The top of a 2 mm aluminium hood, 196 mm wide inside, is weakened by a large slot and has no frame under it there; people steady the machine by that top. This part must stiffen the sheet from below, across the hood. Its datum is the middle of a line across the top, 13 mm from the slot's end. A bulkhead's edge lies 3 mm under the sheet near one side wall, and the folded corner takes up the last few millimetres there. Two rails of the wheel's jack, each 10 mm thick, run along the hood under this line, 37 to 47 mm to each side of the middle; their top edges lie 2 mm under the sheet. The hood stands outdoors, and the machine is built once a year.

There is 3 mm of height under the sheet at the bulkhead and only 2 mm over the jack's rails, so a folded or angled stiffener does not fit. A flat strip of 1.5 mm does, with 0.5 mm to spare over the rails. I cut it by laser from 1.5 mm 5052, the same alloy family as the hood, so the two sheets make no galvanic couple in the wet. The rivets must be aluminium too, and water that creeps between the layers can still pit them in time.

It is 180 mm long, which leaves 8 mm to each side wall and clears the folded corner. At 17 mm wide it stays 4.5 mm from the slot's end.

Three 3.1 mm holes, one in the middle and one 76 mm to each side, take 3 mm rivets, whose heads so pass beside the rails. Even if the layers slide between rivets, stiffness over the strip's width grows with the sum of the cubes of thickness: (8 + 3.4) / 8, or 42% more. Where the rivets hold the layers together the gain is larger. Corners of 3 mm radius spare the hands that reach inside.

CAD program (CadQuery, mm):

```python
"""Doubler, as it lies in the hood. The brief's datum is at X = 152, Y = 0 on the hood's upper face, Z = 0; +X points to the slot and +Z up."""

import cadquery as cq

HOOD_T = 2
RIVET_X = 152
RIVET_D = 3
ROOF_RIVET_Y = (-76, 0, 76)
DOUBLER = (17, 180)  # under the top, where the bulkhead is open
BULKHEAD_T = 1.5

result = (
    cq.Workplane("XY", origin=(RIVET_X, 0, -HOOD_T))
    .rect(*DOUBLER)
    .extrude(-BULKHEAD_T)
    .edges("|Z")
    .fillet(3)
    .faces(">Z")
    .workplane(origin=(RIVET_X, 0, -HOOD_T))
    .pushPoints([(0, y) for y in ROOF_RIVET_Y])
    .hole(RIVET_D + 0.1)
)
```
